Design the bracket that holds the rear edge of a cleaning robot's front cover and also serves the side door behind it. Measure x rearward from the cover's screw and y outward from the frame plate.

- The frame plate is steel, 8 thick, solid from x -45 to 45.
- The cover's inner face is at y 95. It has an 11 mm hole for an M6 screw with an 18 mm washer, and its edge is at x 22.
- The shut door starts at x 25, with its inner face also at y 95. It needs a stop behind its edge.
- The door's lock cam is 16 wide, at the screw's height. It reaches forward to x 23, with its outer face at y 88.5, and must catch behind something.

Someone may lean on the door's edge with 300 N. Both sides of the machine need one, so 400 a year.

One L-shaped strip can do all three jobs: hold the cover, stop the door and catch the cam. It is laser-cut from 6 mm S235, 30 wide, and bent once. The leg spans the 95 mm to the frame plate and is welded there.

The flange runs 61 mm rearward from the leg, against the cover's inner face. It ends at x 35, so the door's edge rests on its last 10 mm. At 6 mm thick it leaves the cam 0.5 mm to slide in behind, and the cam overlaps it by 12. The M6 hole is tapped in the flange, with one diameter of thread.

With 300 N near the flange's end, about 53 mm from the leg's middle, the leg sees 16 N·m. Its section modulus is 180 mm³, so the stress is 88 MPa. The strip is symmetrical about its mid-height, so one part fits left and right.

The model, in CadQuery:

```python
"""Outrigger.

x runs rearward from the leg's front face, so the brief's x 0, the screw, is at x 26.
z runs outward from the cover's inner face, so the brief's y 95 is z 0 and the frame plate is at z -95.
y runs along the height, with the screw at y 0.
"""

import cadquery as cq

HALF_W = 390
COVER_T = 2
RAIL_W = 40
RAIL_Y = 265
PLATE_T = 8
TAB_T = 6
OUTER_Y = RAIL_Y + RAIL_W / 2
PLATE_Y = OUTER_Y + PLATE_T  # outer face of the frame plate, from the machine's middle
OUTRIGGER_H, OUTRIGGER_L, OUTRIGGER_HOLE = 30, 61, 26

foot_z = PLATE_Y - HALF_W + COVER_T
bend_r = 2 * TAB_T  # outer radius of the bend

rigger = (
    cq.Workplane("XZ")
    .moveTo(OUTRIGGER_L, 0)
    .lineTo(bend_r, 0)
    .tangentArcPoint((0, -bend_r), relative=False)
    .lineTo(0, foot_z)
    .lineTo(TAB_T, foot_z)
    .lineTo(TAB_T, -bend_r)
    .tangentArcPoint((bend_r, -TAB_T), relative=False)
    .lineTo(OUTRIGGER_L, -TAB_T)
    .close()
    .extrude(OUTRIGGER_H / 2, both=True)
    .faces(">Z")
    .workplane(origin=(OUTRIGGER_HOLE, 0, 0))
    .hole(6)
)

result = rigger
```
